A motor's power cable enters a small plastic cover on top of the metal frame. This part closes the opening round the cable.

- Cable: 7.4 mm outside, axis 4.75 mm above the frame's flat top.
- Room in the cover: 10.9 mm wide and 5.6 mm along the cable at its open foot, slightly tapered; the ceiling is 10.45 mm above the frame.
- The cover goes on from above, and its screws press it down to a fixed height.
- The cover's foot then stands 0.75 mm above the frame. A gasket fills that gap, with a hole of 10.9 by 5.6 mm for this part.
- The cable leaves through an arch 7.8 mm wide.
- Another part takes the pull on the cable, so this one only seals: dust and water jets.
- The frame reaches about 96 °C.
- It must slip over the cable by hand.

Sealing has to happen on four sides at once: frame, ceiling and both flanks. A rectangular block does this with one downward push of the cover. It is 10.95 mm high for 10.45 mm of room, and 11.5 mm wide for 10.9 mm, so it is squeezed by about 5 % both ways.

Squeezed rubber needs somewhere to go. The block is only 4.4 mm long in a 5.6 mm room, and bulges along the cable.

The bore's centre is 5.0 mm up in the free block. Half of the 0.5 mm squeeze is taken below it, which brings it to the cable's 4.75 mm. The bore is 7.4 mm at the ends and 7.0 mm at its waist: easy to thread, with a ring of grip in the middle. The two mould pins meet at that waist and draw out freely.

Silicone suits a part that sits directly on a 96 °C frame.

The part in build123d (millimetres):

```python
"""Lead grommet. A soft rubber block round the power cable, along z; it stands on y = 0 and the cover presses it down."""

from build123d import *

LEAD_H = 11.7
LEAD_WALL = 2
LEAD_GASKET_GAP = 0.75
POWER_CABLE_D = 7.4
POWER_CABLE_Z = 4
GROMMET_W, GROMMET_L, GROMMET_SQUEEZE, GROMMET_GRIP = 11.5, 4.4, 0.5, 0.2
GROMMET_H = LEAD_GASKET_GAP + LEAD_H - LEAD_WALL + GROMMET_SQUEEZE
GROMMET_BORE_Y = GROMMET_SQUEEZE / 2 + LEAD_GASKET_GAP + POWER_CABLE_Z


def turned(profile):
    """The solid of a closed (radius, z) profile about z."""
    with BuildPart() as solid:
        with BuildSketch(Plane.XZ):
            Polygon(*profile, align=None)
        revolve(axis=Axis.Z)
    return solid.part


def bored(profile):
    """The room inside an open (radius, z) profile."""
    return turned([(0, profile[0][1]), *profile, (0, profile[-1][1])])


with BuildPart() as grommet:
    with BuildSketch():
        RectangleRounded(GROMMET_W, GROMMET_H, 0.5, align=(Align.CENTER, Align.MIN))
    extrude(amount=GROMMET_L)
    with Locations((0, GROMMET_BORE_Y)):
        r = POWER_CABLE_D / 2
        add(bored([(r, 0), (r - GROMMET_GRIP, GROMMET_L / 2), (r, GROMMET_L)]), mode=Mode.SUBTRACT)

result = grommet.part
```
